- Front part of the fixed wing between a drone's fuselage and its right boom; it gives the wing its shape there and hides the cables.
- Datum: main spar axis and the aircraft's centre plane. The wing rises outward at 2°.
- Main spar 25 mm; rear spar 10 mm, 70 mm behind it and 0.5 mm lower. They carry the bending.
- Inboard it is bonded to the fuselage's curved flank, at most 99 mm out.
- Outboard, at 315 mm, it meets a wing section of 370 mm chord, 11 % thick, whose leading edge lies 169 mm ahead and 2.5 mm lower.
- The trailing part is bonded on 80 mm behind the datum.
- Motor cables leave the fuselage through a 44 × 19 mm opening centred 40 mm ahead, servo leads through a 10 mm hole 28 mm behind.
- Air load averages 450 Pa. 30 a year.

The spars take the bending, so this piece has only to hold its shape under 450 Pa and pass that load on to them. A sintered PA12 shell does so with a 0.9 mm skin.

- Ribs 1.4 mm thick stand at 150 and 232 mm from the centre, with an end wall at 315 mm. They keep the skin from panting and sit on both spars.
- Slots through the ribs let the cables pass and the unsintered powder out.
- Toward the fuselage a 1.4 mm wall follows the flank at 0.15 mm, which is the glue line. It has the openings for spars and cables.
- The section grows toward the fuselage into a fillet, which fades out at 165 mm. It smooths the air in the corner and widens the bonded face.
- The spar bores have 0.15 mm of play a side, so the root threads on from outboard and is bonded in place.

CAD program (build123d, mm):

```python
"""Right wing root. x runs aft, y to the right and z up; the main spar's axis meets the centre plane, y = 0, at x = 810, z = 474.5."""

import math
from bisect import bisect
from collections import namedtuple
from functools import cache
from build123d import *

LEFT, RIGHT = -1, 1
SIDES = (LEFT, RIGHT)
SUB, KEEP = Mode.SUBTRACT, Mode.INTERSECT
SKIN = 0.8
RIB = 1.4
BOND = 0.15  # glue line, and play a side in printed bores
POD = [(60, 10, 356, 386, 371), (63, 24, 345, 398, 371), (70, 37, 337, 410, 372), (80, 47, 331, 419, 373), (96, 58, 324, 432, 375),
       (120, 69, 315, 446, 378), (170, 84, 305, 470, 386), (215, 91, 299, 486, 393), (261, 95, 296, 501, 399), (304, 97, 295, 512, 404),
       (390, 99, 295, 527, 411), (454, 99, 296, 532, 414), (540, 99, 297, 538, 417), (640, 99, 302, 541, 421), (772, 99, 307, 548, 427),
       (890, 98, 309, 554, 432), (985, 93, 310, 558, 437), (1012, 91, 311, 558, 440), (1025, 90, 319, 558, 443), (1034, 89, 333, 558, 449),
       (1040, 88, 351, 558, 456), (1047, 87, 363, 558, 460), (1058, 86, 368, 557, 462), (1086, 83, 371, 556, 464)]
POD_FULLNESS = (2.4, 2.8)  # above and below the widest line; 2 is an ellipse
HATCH_END = 390
COWL_X = 1012
FIREWALL_X = 890
Surface = namedtuple("Surface", "lead trail hinge thick bias")
WING = Surface((595, 0.147), (1007.5, 0.012), (911, 0.05), 0.11, 0.16)
WING_Z, DIHEDRAL = 472, 2
ROOT_END = 315
WING_JOINT = 552
ROOT_FILLET = [(66, 17), (82, 12), (98, 6), (116, 2.2), (138, 0.5), (165, 0)]  # span, growth of the section
SPAR_X = 810
SPAR_H = 2.5
SPAR = (25, 22.2)
REAR_SPAR_X = 880
REAR_SPAR = (10, 8)
LEAD_X = 835
LOOM_X = 770


def through(rows, x):
    """The row at x, on curves that pass through the given rows and never overshoot them."""
    k = min(max(bisect([r[0] for r in rows], x) - 1, 0), len(rows) - 2)
    rate = lambda i, j: (rows[i + 1][j] - rows[i][j]) / (rows[i + 1][0] - rows[i][0])

    def slope(i, j):
        p, q = rate(max(i - 1, 0), j), rate(min(i, len(rows) - 2), j)
        return 2 * p * q / (p + q) if p * q > 0 else 0

    h = rows[k + 1][0] - rows[k][0]
    t = min(max((x - rows[k][0]) / h, 0), 1)
    return [(1 + 2 * t) * (1 - t) ** 2 * rows[k][j] + t * (1 - t) ** 2 * h * slope(k, j) + t * t * (3 - 2 * t) * rows[k + 1][j]
            + t * t * (t - 1) * h * slope(k + 1, j) for j in range(1, len(rows[0]))]


def stations(rows, x0, x1, count):
    """Places from x0 to x1 that lie closer where the outline is steep."""
    fine = [x0 + (x1 - x0) * k / 600 for k in range(601)]
    sizes = [through(rows, x) for x in fine]
    run = [0]
    for a, b in zip(sizes, sizes[1:]):
        run.append(run[-1] + math.hypot(fine[1] - fine[0], max(abs(v - u) for u, v in zip(a, b))))
    return [x0, *(fine[bisect(run, run[-1] * k / count)] for k in range(1, count)), x1]


def oval(plane, half, low, high, mid, fullness):
    """A rounded section in the plane: half to each side, from low to high, widest at mid."""
    edges = []
    for side in SIDES:
        points = []
        for k in range(13):
            c, s = math.sin(k * math.pi / 12), -math.cos(k * math.pi / 12)
            n, reach = (fullness[0], high - mid) if s > 0 else (fullness[1], mid - low)
            r = (abs(c) ** n + abs(s) ** n) ** (-1 / n)
            points.append(plane.from_local_coords((side * half * r * c, mid + reach * r * s)))
        way = plane.x_dir * (side * half * math.pi / 12)
        edges.append(Edge.make_spline(points, [way, -way], parameters=list(range(13)), scale=False))
    return Wire(edges)


def section(rows, fullness, x, inset=0.0):
    """The section of a body of rows at x, inset square to its skin."""
    near = [(through(rows, x + inset * k / 4), inset * math.sqrt(1 - k * k / 16)) for k in (range(-4, 5) if inset > 0 else [0])]
    return oval(Plane.YZ.offset(x), min(r[0] - w for r, w in near), max(r[1] + w for r, w in near), min(r[2] - w for r, w in near), through(rows, x)[3], fullness)


def body(rows, fullness, x0, x1, count, inset=0.0):
    return Solid.make_loft([section(rows, fullness, x, inset) for x in stations(rows, x0, x1, count)])


def pod(x0, x1, inset=0.0):
    return body(POD, POD_FULLNESS, x0, x1, 40 if x0 < HATCH_END - 50 else 16 if x0 >= COWL_X else 7, inset)


def block(x=(-3000, 3000), y=(-3000, 3000), z=(-3000, 3000)):
    return Solid.make_box(x[1] - x[0], y[1] - y[0], z[1] - z[0], Plane((x[0], y[0], z[0])))


def rod(d, start, end):
    way = Vector(end) - Vector(start)
    return Solid.make_cylinder(d / 2, way.length, Plane(start, z_dir=way))


def at(line, s):
    return line[0] + line[1] * s


def half_thick(surface, s, x):
    """Half the thickness of a NACA four-digit section, with a trailing edge thick enough to print."""
    chord = at(surface.trail, s) - at(surface.lead, s)
    f = max(x - at(surface.lead, s), 0) / chord
    return 5 * surface.thick * chord * (0.2969 * math.sqrt(f) - 0.126 * f - 0.3516 * f ** 2 + 0.2843 * f ** 3 - 0.1015 * f ** 4) + 0.4 * f


def foil(surface, s, wall=0.0, grow=0.0, share=1.0, setback=0.0):
    """The section at span s; with a wall, the room inside it; grown for a root fillet, thinned for a tip."""
    lead, trail = at(surface.lead, s), at(surface.trail, s)
    u0, u1 = (math.sqrt(2.5 / (trail - lead)), math.sqrt(1 - 13 / (trail - lead))) if wall else (0, 1)
    sides = []
    for side in (1, -1):
        def point(u):
            height = half_thick(surface, s, lead + (trail - lead) * u * u) * (1 + side * surface.bias) * (share + (1 - share) * u ** 12)
            front = lead + setback - grow
            return Vector(front + (trail - front) * u * u, s, side * (height + grow * (1 - (1 - u) ** 4) * (1 - 0.8 * u ** 8)))

        points = []
        for u in (u0 + (u1 - u0) * k / 12 for k in range(13)):
            way = (point(u + 1e-4) - point(u)).normalized()
            points.append(point(u) + Vector(way.Z, 0, -way.X) * side * wall)
        sides.append(points)
    ends = [Edge.make_line(sides[0][k], sides[1][k]) for k in ((0, -1) if wall else (-1,))]
    return Wire([Edge.make_spline(points, parameters=list(range(13))) for points in sides] + ends)


def ribs(places):
    return [block(y=(s - RIB / 2, s + RIB / 2)) for s in places]


def rib_holes(surface, places, spans, reach=RIB):
    """Lightening slots through the ribs, which also let leads pass and the powder out."""
    holes = []
    for s in places:
        for x0, x1 in spans(s):
            high = 1.15 * min(half_thick(surface, s, x0), half_thick(surface, s, x1))
            if x1 - x0 > high + 2 and high > 4:
                z = surface.bias * half_thick(surface, s, (x0 + x1) / 2)
                corners = Wire.make_rect(x1 - x0, high, Plane(((x0 + x1) / 2, s - reach, z), (1, 0, 0), (0, 1, 0)))
                holes.append(Solid.extrude(Face(corners.fillet_2d(0.45 * high, corners.vertices())), (0, 2 * reach, 0)))
    return holes


def wing_spans(s):
    return [(at(WING.lead, s) + 22, LOOM_X - 32), (max(LOOM_X - 24, at(WING.lead, s) + 22), SPAR_X - 17), (SPAR_X + 17, REAR_SPAR_X - 11), (REAR_SPAR_X + 11, at(WING.hinge, s) - 16)]


def wing_frame(side):
    return Pos(0, 0, WING_Z) * Rot(side * DIHEDRAL, 0, 0)


def nested(part, turn):
    """A wide piece is drawn as it lies in the printer, across the chamber's diagonal, and turned back into its place."""
    with BuildPart() as laid:
        add(turn * part)
    return turn.inverse() * laid.part


def spar_rod(d, x, s0, s1, h=SPAR_H):
    return rod(d, (x, s0, h), (x, s1, h))


def rear_spar_rod(d, s0, s1):
    return spar_rod(d, REAR_SPAR_X, s0, s1, SPAR_H - 0.5)


@cache
def root_shape(wall):
    """The centre wing from inside the pod to the nacelle, with its fillet."""
    spans = [s for s, _ in ROOT_FILLET] + [*range(190, ROOT_END, 25), ROOT_END - (RIB if wall else 0)]
    wires = [foil(WING, s, wall, through(ROOT_FILLET, s)[0]) for s in spans]
    return Solid.make_loft(wires).moved(wing_frame(RIGHT))


def wing_root(x0, x1):
    frame, places = wing_frame(RIGHT), (150, 232)
    with BuildPart() as room:
        add(root_shape(SKIN + 0.1))
        add(block((x0 + RIB, x1 - RIB)), mode=KEEP)
        add(pod(x0 - 10, min(x1 + 10, COWL_X), -BOND - RIB), mode=SUB)
        add([rib.moved(frame) for rib in ribs(places)], mode=SUB)
    with BuildPart() as root:
        add(root_shape(0))
        add(block((x0, x1)), mode=KEEP)
        add(pod(x0 - 10, min(x1 + 10, COWL_X), -BOND), mode=SUB)
        add(room.part, mode=SUB)
        spans = lambda s: [(a, b) for a, b in wing_spans(s)[:3] + [(FIREWALL_X + 10, 955)] if x0 < a and b < x1]
        add([hole.moved(frame) for hole in rib_holes(WING, (*places, ROOT_END - RIB / 2), spans)], mode=SUB)
        if x0 < SPAR_X:
            add([way.moved(frame) for way in (spar_rod(SPAR[0] + 2 * BOND, SPAR_X, 50, WING_JOINT), rear_spar_rod(REAR_SPAR[0] + 2 * BOND, 50, WING_JOINT),
                                              spar_rod(10, LEAD_X + 3, 50, 120), block((LOOM_X - 22, LOOM_X + 22), (50, 120), (-7, 12)))], mode=SUB)
    return root.part


@cache
def make_right_wing_root():
    return nested(wing_root(560, FIREWALL_X), Rot(-42, 0, 0))


result = make_right_wing_root()
```
